The electronics on a worn forearm device need a cover that keeps out sweat and splashes. Datum: centre of the tray's underside, x to the fingers, z up.
- Tray 64.4 × 32.4 mm; foam round it, pressed to z 1. Its front panel is 26 wide about y 3, z 8 high.
- 2.2 mm side screws at z 7: x 23 (−y), x −26 (+y), in lugs with faces at y ±16.4.
- Stop switch under the top: 7 mm cap at (−1, 2.5), top z 16.6, pressed through a bonded rubber disc 15 × 0.5.
- Sounder at (21, 2), behind a 12 mm vent membrane; 2 mm light pipe at (13.8, 2).
- An actuator plug enters from +y at x −5, z 6.4, through 9 × 4.4, later shut by a 2 mm bung. Its 2 mm lead is tied at (−13, 25.2, 6.4) with a 1.8 mm tie.
- A bracket, fitted before the lid, starts at y 29.5; beside the screw at x −26 its foot reaches z 6.9.
- A ribbon clamp stands in front of the lid, from x 34.3 and from z 8 up.
- 100 a year.

The switch cap's height fixes the lid at 17 mm, and the tray fixes its plan at 68 × 36 with 1.6 mm walls. Laser-sintered PA12 gives all the openings and the tie shelf in one piece.

The rim stops at z 1, where it presses the foam. A slot in the front wall drops over the tray's panel. It leaves a gap of 0.2 mm round three sides of the panel, about 40 mm long, where sweat could creep in, so a bead of non-setting butyl sealant goes along those edges, and over the ribbon where it crosses the top one, before the lid comes down. It stays soft, so the lid lifts off again with no knife near the ribbon. The rubber disc lies in a recess 0.4 deep round a 12 mm hole, so it has a 1.5 mm ledge to bond to and the cap moves freely under it.

The sounder speaks through seventeen 1.2 mm holes, all inside a 10 mm circle, so the 12 mm membrane covers them with a 1 mm border. A 1 mm collar round the actuator's window deepens it to 2.6 mm, enough to hold the 2 mm bung. Beside it a 2 mm thick shelf, slotted for the tie, takes any pull on the lead before it reaches the plug.

At the brief's z 7 the +y screw could not be driven straight: its axis would pass only 0.1 mm above the bracket's foot, so a 3 mm driver would foul the foot by 1.4 mm. Both side screws therefore sit at z 9, where the driver clears the foot by 0.6 mm. The tray's designer is asked to raise the lugs and their holes by the same 2 mm. The +y screw is driven before the actuator goes on, since the actuator's case hangs over the foot.

The part in OpenSCAD (millimetres):

```openscad
// Box lid.

$fn = 96;
eps = 0.01;

PLATE_AT = 22;  // height of the plate under the tray; PLATE_AT, BOX_AT, SLEEVE_Y and SLEEVE_HEIGHT are measured from the wrist axis, all else from the tray
PLATE = 2;  // thickness of the plate
BOX_AT = [-79, -24, PLATE_AT + PLATE];
BOX_LENGTH = 68;
BOX_WIDTH = 36;
BOX_HEIGHT = 17;
BOX_WALL = 1.6;
LID_SCREWS = [[23, -1], [-26, 1]];  // x, side
LID_SCREW_HEIGHT = 9;  // at this height a driver clears the bracket's foot
BUTTON_AT = [0, 1.5];
BUTTON = 15;
BUTTON_SUNK = 0.4;
SOUND_AT = [21, 2];
SOUND_HOLE = 1.2;
SOUND_RINGS = [[2.2, 6], [4.4, 10]];  // radius, count
LAMP_AT = [13.8, 2];
LIGHT_PIPE = [2, 10];
ACTUATOR_PLUG_AT = [-5, 12.2];
ACTUATOR_WAY = [9, 4.4];
ACTUATOR_LEAD = 2;  // the lead is tied to a shelf on the lid, level with its socket
TIE_AT = [-13, 25.2, 6.4];
TIE = [1.8, 0.8];
GASKET_PRESSED = 1;
BUNG_COLLAR = 1;
TAPPING_CLEAR = 2.4;
SLEEVE_Y = -21;
SLEEVE_HEIGHT = 32;
SPIGOT = [26, 14];

BOX_SPIGOT = [BOX_LENGTH / 2, SLEEVE_Y - BOX_AT[1], SLEEVE_HEIGHT - BOX_AT[2]];
ACTUATOR_WINDOW = [ACTUATOR_PLUG_AT[0], BOX_WIDTH / 2 + BUNG_COLLAR, TIE_AT[2]];
lead = ACTUATOR_LEAD / 2;

// A box between the given pairs of coordinates.
module block(xs, ys, zs) {
    translate([min(xs), min(ys), min(zs)])
        cube([abs(xs[1] - xs[0]), abs(ys[1] - ys[0]), abs(zs[1] - zs[0])]);
}

// A cylinder along Z, from z0 to z1.
module peg(d, z0, z1) {
    translate([0, 0, min(z0, z1)])
        cylinder(d = d, h = abs(z1 - z0));
}

// A place in the lid's middle plane (y 0) whose Z points to that side, and whose X points to the fingers.
module flank(x, z, side) {
    translate([x, 0, z])
        rotate([-90 * side, 0, 0])
            children();
}

module room(bevel = 2.6) {
    length = BOX_LENGTH - 2 * BOX_WALL;
    width = BOX_WIDTH - 2 * BOX_WALL;
    height = BOX_HEIGHT - BOX_WALL;
    hull() {
        block([-length / 2, length / 2], [-width / 2, width / 2], [0, height - bevel]);
        block([bevel - length / 2, length / 2 - bevel], [bevel - width / 2, width / 2 - bevel], [0, height]);
    }
}

// The outside: long top edges rounded by r, the +X end rounded by end_r, the -X top edge bevelled.
module shell(r = 3.5, end_r = 2, bevel = 3.5) {
    x = BOX_LENGTH / 2;
    y = BOX_WIDTH / 2;
    difference() {
        hull() {
            block([-x, 1 - x], [-y, y], [0, BOX_HEIGHT - r]);
            for (side = [-1, 1]) {
                translate([-x, side * (y - r), BOX_HEIGHT - r])
                    rotate([0, 90, 0])
                        cylinder(r = r, h = 1);
                translate([x - end_r, side * (y - r), BOX_HEIGHT - r])
                    rotate([0, 90, 0])
                        rotate_extrude()
                            polygon(concat(
                                [[0, 0]],
                                [for (i = [0 : 24]) [r - end_r + end_r * cos(i * 3.75), end_r * sin(i * 3.75)]],
                                [[0, end_r]]
                            ));
                translate([x - end_r, side * (y - end_r), 0])
                    cylinder(r = end_r, h = BOX_HEIGHT - r);
            }
        }
        rotate([90, 0, 0])
            linear_extrude(BOX_WIDTH + 2, center = true)
                polygon([
                    [-x - 1, BOX_HEIGHT - bevel - 1],
                    [-x + bevel + 1, BOX_HEIGHT + 1],
                    [-x - 1, BOX_HEIGHT + 1]
                ]);
    }
}

module sound_hole() {
    peg(SOUND_HOLE, -2 * BOX_WALL, eps);
}

difference() {
    union() {
        shell();
        // collar around the actuator's window
        translate(ACTUATOR_WINDOW)
            block([-ACTUATOR_WAY[0] / 2 - BUNG_COLLAR, ACTUATOR_WAY[0] / 2 + BUNG_COLLAR],
                  [-BUNG_COLLAR - BOX_WALL / 2, 0],
                  [-ACTUATOR_WAY[1] / 2 - BUNG_COLLAR, ACTUATOR_WAY[1] / 2 + BUNG_COLLAR]);
        // shelf for the tie
        translate(TIE_AT)
            block([-2.5, 2.5], [BOX_WIDTH / 2 - TIE_AT[1] - BOX_WALL / 2, lead], [-3 * lead, -lead]);
    }

    // step at the far corner
    block([BOX_LENGTH / 2 - 7, BOX_LENGTH / 2 + 1], [BOX_WIDTH / 2 - 3, BOX_WIDTH / 2 + 1], [BOX_HEIGHT - 1.5, BOX_HEIGHT + 1]);

    room();
    block([-BOX_LENGTH / 2 - 1, BOX_LENGTH / 2 + 1], [-BOX_WIDTH / 2 - 1, BOX_WIDTH / 2 + 1], [-1, GASKET_PRESSED]);

    translate([BUTTON_AT[0], BUTTON_AT[1], BOX_HEIGHT]) {
        peg(BUTTON + 0.4, -BUTTON_SUNK, eps);
        peg(BUTTON - 3, -BOX_WALL - eps, eps);
    }
    translate([LAMP_AT[0], LAMP_AT[1], BOX_HEIGHT])
        peg(LIGHT_PIPE[0] + 0.1, -BOX_WALL - eps, eps);
    translate([SOUND_AT[0], SOUND_AT[1], BOX_HEIGHT]) {
        sound_hole();
        for (ring = SOUND_RINGS, i = [0 : ring[1] - 1])
            rotate([0, 0, i * 360 / ring[1]])
                translate([ring[0], 0, 0])
                    sound_hole();
    }

    // it comes down over the tray's panel, behind the clamp; butyl sealant fills the gap
    translate(BOX_SPIGOT)
        block([-2 * BOX_WALL, eps], [-SPIGOT[0] / 2 - 0.2, SPIGOT[0] / 2 + 0.2], [-BOX_HEIGHT, 0.2]);

    for (screw = LID_SCREWS)
        flank(screw[0], LID_SCREW_HEIGHT, screw[1]) {
            peg(TAPPING_CLEAR, BOX_WIDTH / 2 - 2 * BOX_WALL, BOX_WIDTH);
            peg(4.6, BOX_WIDTH / 2 - 0.6, BOX_WIDTH);
        }

    // the actuator's plug goes through here
    translate(ACTUATOR_WINDOW)
        block([-ACTUATOR_WAY[0] / 2, ACTUATOR_WAY[0] / 2],
              [-BUNG_COLLAR - BOX_WALL - eps, eps],
              [-ACTUATOR_WAY[1] / 2, ACTUATOR_WAY[1] / 2]);

    translate(TIE_AT)
        block([-TIE[0] / 2 - 0.2, TIE[0] / 2 + 0.2], [-lead - TIE[1] - 0.4, -lead], [-3 * lead - eps, -lead + eps]);
}
```
